Link between two servo joints at right angles, in a walking robot's hips and ankles. One design must fit all four places: 40,000 a year.

Datum: upper axis along x at z = 0; lower axis along y at z = -48. So it stands at the ankles; at the hips it is turned over, with the lower axis on top. At each axis the servo's output disc, 18 mm across, bears 18.5 mm from the centre, with a raised boss 8.8 mm across and four M2 threads on a 14 mm circle. Opposite is a free-running disc: hub 8.9 mm, flange 18 mm with flats 15 mm apart, seated 20.8 mm from the centre. At the upper axis the output disc is on the -x side; at the lower axis the two may swap sides.

A 30 mm cap closes each side of the upper joint, seated at 22.7 mm, with hooks 12.9 mm above and below the axis. Keep 21 mm clear round the upper axis, 23 mm round the lower. At the ankles the lower servo, 24.6 mm high, reaches 34.2 mm sideways and rolls 25°. Peak torque: 2.45 N m lower, 1.67 upper.

Two forks stand back to back on a 3 mm web. Stiffness matters most here, and 40,000 a year pays for a mould with four side cores, so it is injection moulded in 30 % glass-filled nylon.

The cheeks are 3 mm thick. At the lower fork they are 27 mm wide, and 2.45 N m gives 2,450 / (3 x 27² / 6) = 6.7 MPa. Both lower cheeks take either disc, so one piece fits all four places.

The forks taper inside to leave the mould. Only two small rails under each output disc have no draft and hold it square. The tips flare, and a groove lets the disc's boss slide in. Two of the four screw holes are 2.85 mm, for shoulder screws that carry the torque.

The web's lower side edges are bevelled. At 25° the servo's top stands 24.3 mm over its axis there, and a flat web at 23.7 mm would hit it.

CAD program (build123d, mm):

```python
"""Crossed bracket. Two forks back to back, drawn as at each ankle: the pitch axis is x, the roll axis lies along y below it. At each hip it is turned over."""

import math
from build123d import *

CROSS = 48
LEAN = 0.6
FORK_DRAFT = 0.55
M2_PASS = 2.3
HORN_FACE = 18.5
HORN_D = 18
HORN_HOLES = [(7 * math.cos(math.radians(a)), 7 * math.sin(math.radians(a))) for a in (45, 135, 225, 315)]  # M2 on a 14 circle
FITTED_HOLES, CLAMP_HOLES = HORN_HOLES[0::2], HORN_HOLES[1::2]  # at a fork two shoulder screws carry the torque and two plain ones clamp
FITTED_BORE = 2.85
DOWEL = (2, 6)
DOWEL_HOLES = [(0, -7), (0, 7)]
IDLER_FLATS = 15
CHEEK_R, CHEEK_TOP, CHEEK_SEAT, CHEEK_BORE, CHEEK_RIM = 18, 21.5, 20.8, 9, 23.6
GROOVE_TOP = 19.1  # the horn's pilot slides in along this groove
HORN_RAIL = (-6.4, 7.5, 4.6, 6.6)  # ends and edges of the two rails under a horn: the only faces of a fork without draft
MOUTH_FLARE, MOUTH_LONG = 0.8, 3.5  # lead-in at the tips of a fork
CAP_D, CAP_FOOT, CAP_TOP = 30, 22.7, 24
SNAP_R, SNAP_WIDE, SNAP_THICK, SNAP_BARB = 12.9, 4.8, 1, 0.4
WEB_NEAR, WEB_FAR, WEB_SIDE, BAND_END, BAND_FACE = 21.3, 24.3, 23.1, 31, 22.7  # crossed bracket, from its pitch axis
WEB_BOW, WEB_ROUND, WEB_BORE, WEB_HOLES = 1.2, 1.2, 6, [(x, y) for x in (-7.5, 7.5) for y in (-7.5, 7.5)]
ROLL_CHEEK_R = 13.5


def slope(degrees):
    return math.tan(math.radians(degrees))


def block(x0, x1, y0, y1, z0, z1):
    low = [min(pair) for pair in ((x0, x1), (y0, y1), (z0, z1))]
    return Solid.make_box(abs(x1 - x0), abs(y1 - y0), abs(z1 - z0), Plane(low))


def outline(corners, inset=0.0):
    """A polygon of (x, y, radius) with its corners rounded, drawn in by inset."""
    area = sum(a[0] * b[1] - b[0] * a[1] for a, b in zip(corners, corners[1:] + corners[:1]))
    corners = corners if area > 0 else corners[::-1]
    bends = []
    for before, here, after in zip(corners[-1:] + corners[:-1], corners, corners[1:] + corners[:1]):
        at = Vector(*here[:2])
        come, go = (at - Vector(*before[:2])).normalized(), (Vector(*after[:2]) - at).normalized()
        turn = math.atan2(come.cross(go).Z, come.dot(go))
        left = Vector(0, 0, 1).cross(come + go).normalized()
        at += left * (inset / math.cos(turn / 2))
        radius = max(here[2] - math.copysign(1, turn) * inset, 0.4) if here[2] else 0
        run = radius * math.tan(abs(turn) / 2)
        bends.append((at - come * run, at + left * math.copysign(radius / math.cos(turn / 2) - radius, turn), at + go * run))
    edges = []
    for bend, following in zip(bends, bends[1:] + bends[:1]):
        if (bend[2] - bend[0]).length > 1e-6:
            edges.append(Edge.make_three_point_arc(*bend))
        if (following[0] - bend[2]).length > 1e-6:
            edges.append(Edge.make_line(bend[2], following[0]))
    return Face(Wire(edges))


def prism(face, z0, z1, draft=0.0, on=Plane.XY):
    """The face at z0, drawn to z1; with draft it narrows on the way."""
    face, way = Pos(0, 0, z0) * face, Vector(0, 0, z1 - z0)
    if not draft:
        return on * Solid.extrude(face, way)
    return on * Solid.extrude_taper(face if face.normal_at().dot(way) > 0 else -face, way, draft)


def pin(x, y, root, tip, d, draft=0.0, on=Plane.XY):
    """A boss or a hole, d across at its tip; with draft it grows toward its root."""
    start = Plane((x, y, root), x_dir=(0.8, 0.6, 0), z_dir=(0, 0, tip - root))
    if not draft:
        return on * Solid.make_cylinder(d / 2, abs(tip - root), start)
    return on * Solid.make_cone(d / 2 + abs(tip - root) * slope(draft), d / 2, abs(tip - root), start)


def lathe(points):
    """A half section of (radius, z) or (radius, z, corner radius), to revolve about z."""
    return Plane.XZ * outline([(*p, 0)[:3] for p in points])


def idler_outline(on_rim=0.0, on_flats=0.0):
    """A disc with two flats, and the room on each side of it."""
    with BuildSketch() as disc:
        Circle(HORN_D / 2 + on_rim)
        Rectangle(30, IDLER_FLATS + 2 * on_flats, mode=Mode.INTERSECT)
    return disc.face()


def horn_holes(z0, z1, hub=False):
    """For the horn's pilot and its four screws: in a cheek two of these are fitted. The hub option, with two dowels instead, is for other pieces and is not used here."""
    holes = [(M2_PASS, HORN_HOLES), (DOWEL[0], DOWEL_HOLES)] if hub else [(M2_PASS, CLAMP_HOLES), (FITTED_BORE, FITTED_HOLES)]
    return [pin(0, 0, z0, z1, CHEEK_BORE), *(pin(x, y, z0, z1, d) for d, places in holes for x, y in places)]


def cheek_rim():
    """The ring on a cheek that the cap sits in."""
    with BuildPart() as ring:
        revolve(lathe([(CAP_D / 2 - 1.2, CHEEK_TOP - 0.5), (CHEEK_R, CHEEK_TOP - 0.5), (CHEEK_R, CHEEK_RIM, 1.5), (CAP_D / 2 + 0.2, CHEEK_RIM, 0.4),
                       (CAP_D / 2 + 0.2, CAP_FOOT), (CAP_D / 2 - 1.2, CAP_FOOT)]), Axis.Z)
    return ring.solid()


def cheek_cuts(fork, capped=True):
    """A capped fork takes the idler in its first cheek, the horn on its second, and each cap's two hooks. A bare one takes either on either cheek."""
    pocket, holes = prism(idler_outline(0.4, 0.1), CHEEK_SEAT, CAP_TOP), horn_holes(HORN_FACE - 1, CHEEK_TOP)
    hooks = [block(s * (SNAP_R - SNAP_THICK - 0.7), s * (SNAP_R + 0.1), -SNAP_WIDE / 2 - 0.2, SNAP_WIDE / 2 + 0.2, HORN_FACE - 1, CAP_FOOT) for s in (-1, 1) if capped]
    return [cheek * cut for cheek, bores in zip(fork, (holes[:1] if capped else holes, holes)) for cut in (pocket, *bores, *hooks)]


def fork_gap(root, reach=CHEEK_R, capped=True, wide=60.0):
    """The room between two cheeks, flared at their tips at x = -reach and ending at x = root. The horn bears on two rails that are square to the axis, and its pilot slides in along a groove."""
    def wedge(half_gap, at, stations, half_wide):
        half = [(x, half_gap + more - (x - at) * slope(FORK_DRAFT), 0) for x, more in stations]
        return prism(outline(half + [(x, -z, r) for x, z, r in half[::-1]]), -half_wide, half_wide, on=Plane.XZ)

    def groove(end, half_wide):
        mouth = half_wide + (60 + end) * slope(LEAN)
        plan = outline([(-60, -mouth, 0), (end, -half_wide, 0), (end, half_wide, 0), (-60, mouth, 0)])
        return wedge(GROOVE_TOP, SNAP_R + SNAP_BARB, [(-60, 0), (end, 0)], wide) & prism(plan, -30, 30)

    start, seat, inner, outer = HORN_RAIL
    with BuildPart() as gap:
        add(wedge(HORN_FACE, seat, [(-60, MOUTH_FLARE), (-reach, MOUTH_FLARE), (MOUTH_LONG - reach, 0), (root, 0)], wide))
        add([block(start, seat, t * inner, t * outer, s * HORN_FACE, s * CHEEK_TOP) for s in ((-1,) if capped else (-1, 1)) for t in (-1, 1)], mode=Mode.SUBTRACT)
        add(groove(0, CHEEK_BORE / 2))
        if capped:
            add(groove(SNAP_R + 1.2, SNAP_WIDE / 2 + 0.5))
    return gap.solid()


def facing(origin, x, z):
    return Plane(origin, x_dir=x, z_dir=z).location


FORK = [facing((0, 0, 0), (0, 0, -1), (s, 0, 0)) for s in (1, -1)]  # cheeks about x, with their root toward -z
ROLL_FORK = [facing((0, 0, -CROSS), (0, 0, 1), (0, s, 0)) for s in (1, -1)]


def pitch_gap():
    return FORK[0] * fork_gap(WEB_NEAR)


def roll_gap():
    """With the web's edges bevelled, so that the foot's servo clears it."""
    bevel = outline([(WEB_SIDE - 4.3, -WEB_FAR, 0), (WEB_SIDE, -WEB_NEAR - 0.4, 0), (60, -WEB_NEAR - 0.4, 0), (60, -WEB_FAR, 0)])
    edge = prism(bevel, -HORN_FACE + 0.2, HORN_FACE - 0.2, on=Plane.XZ)
    return (ROLL_FORK[0] * fork_gap(CROSS - WEB_FAR, ROLL_CHEEK_R, capped=False)).fuse(edge, edge.mirror(Plane.YZ))


def web_plan(rounded):
    """The web's front and rear edges are bowed; between the cheeks, where a lead may brush them, they are rounded."""
    with BuildPart() as web:
        with BuildSketch(Plane.XY.offset(-WEB_NEAR)):
            with BuildLine():
                bows = [ThreePointArc((-WEB_SIDE, s * BAND_FACE), (0, s * (BAND_FACE + WEB_BOW)), (WEB_SIDE, s * BAND_FACE)) for s in (-1, 1)]
                for end in (0, 1):
                    Line(*(bow @ end for bow in bows))
            make_face()
        extrude(amount=BAND_END - WEB_NEAR, dir=(0, 0, -1))
        if rounded:
            fillet(web.edges().filter_by(GeomType.CIRCLE).group_by(Axis.Z)[-1], WEB_ROUND)
    return web.solid()


def web_lip(reach=30):
    return block(-16, 16, -reach, reach, -WEB_NEAR - WEB_ROUND, -WEB_NEAR)


pitch = outline([(-CHEEK_R, CHEEK_R, CHEEK_R), (-CHEEK_R, -10, 20), (-CHEEK_TOP, -WEB_NEAR, 0), (CHEEK_TOP, -WEB_NEAR, 0), (CHEEK_R, -10, 20), (CHEEK_R, CHEEK_R, CHEEK_R)])
half = [(WEB_SIDE, -WEB_NEAR, 0), (WEB_SIDE, -WEB_FAR, 2), (16, -BAND_END, 0)]
band = outline(half + [(-x, z, r) for x, z, r in half[::-1]])
half = [(16, -WEB_FAR, 0), (16, -BAND_END, 0), (ROLL_CHEEK_R, -BAND_END - 3.5, 8), (ROLL_CHEEK_R, -CROSS - ROLL_CHEEK_R, ROLL_CHEEK_R)]
roll = outline(half + [(-x, z, r) for x, z, r in half[::-1]])
with BuildPart() as bracket:
    add(prism(pitch, -CHEEK_TOP, CHEEK_TOP, on=Plane.YZ))
    add(prism(band, -30, 30, on=Plane.XZ) & web_plan(rounded=False))
    add(prism(roll, -CHEEK_TOP, CHEEK_TOP, on=Plane.XZ))
    for cheek in FORK:
        add(cheek * cheek_rim())
        add([cheek * prism(outline([(11, s * 11, 0), (11, s * 13.4, 0), (WEB_NEAR, s * 18.4, 0), (WEB_NEAR, s * 16, 0)]), CHEEK_TOP, WEB_SIDE) for s in (-1, 1)])
    add([pitch_gap(), roll_gap()], mode=Mode.SUBTRACT)
    add(cheek_cuts(FORK), mode=Mode.SUBTRACT)
    add(cheek_cuts(ROLL_FORK, capped=False), mode=Mode.SUBTRACT)
    add(web_lip().cut(web_plan(rounded=True)), mode=Mode.SUBTRACT)
    add([pin(*at, -WEB_FAR - 1, -WEB_NEAR + 1, d) for at, d in (((0, 0), WEB_BORE), *((at, M2_PASS) for at in WEB_HOLES))], mode=Mode.SUBTRACT)

result = bracket.part
```
